The flat core plate of a truck's steering handle is too weak in bending. Design the stiffener for its edges, one on each side.

The plate is 6 mm thick and 44 mm wide, and stands square on the slanted end (27°) of a square tube stem of 50 mm with a 3 mm wall. From that end, the shells that a driver grips are screwed to the plate at 72 mm and 132 mm. The grip itself is 158 mm up. A 1,000 N pull there, square to the plate, is the worst case.

The shells leave 26 mm above and below the plate's mid-plane near the stem, and more further on. Nothing may stand out beyond the stem's width. 600 a year.

Depth is what the plate lacks, so the stiffener stands on edge. It is 3 mm thick, like the stem's wall, and lies in the same plane; the pull runs on from rib to wall.

The moment is 158 Nm at the stem and 86 Nm at the first shell screws. I taper the depth to match: 42 mm at the stem, 12 mm at the tip, 150 mm long. Two ribs and the plate then see about 88 MPa at the stem and 105 MPa at 72 mm. At 42 mm the rib keeps 5 mm clear of the shell.

It reaches past the last shell screws, so all their load enters a stiffened section. S355, laser-cut, welded to the stem and along the plate's edge. The outline is symmetrical, so left and right are the same piece.

CAD program (FreeCAD, mm):

```python
"""Tongue rib. Two carry the stem's side walls on along the tongue's edges: 1000 N on the top bar gives 105 MPa in them."""

import FreeCAD as App
import Part
from FreeCAD import Vector

STEM_WALL = 3
RIB_LONG = 150
RIB_ROOT = 42
RIB_TIP = 12

outline = Part.makePolygon([
    Vector(0, -STEM_WALL / 2, -RIB_ROOT / 2),
    Vector(RIB_LONG, -STEM_WALL / 2, -RIB_TIP / 2),
    Vector(RIB_LONG, -STEM_WALL / 2, RIB_TIP / 2),
    Vector(0, -STEM_WALL / 2, RIB_ROOT / 2),
    Vector(0, -STEM_WALL / 2, -RIB_ROOT / 2),
])
rib = Part.Face(outline).extrude(Vector(0, STEM_WALL, 0))

# The two corners of the tip, across the rib's thickness
tip_corners = [
    e for e in rib.Edges
    if abs(e.CenterOfMass.x - RIB_LONG) < 0.01 and abs(abs(e.CenterOfMass.z) - RIB_TIP / 2) < 0.01
]
rib = rib.makeFillet(3, tip_corners)

result = rib
Part.show(result)
```
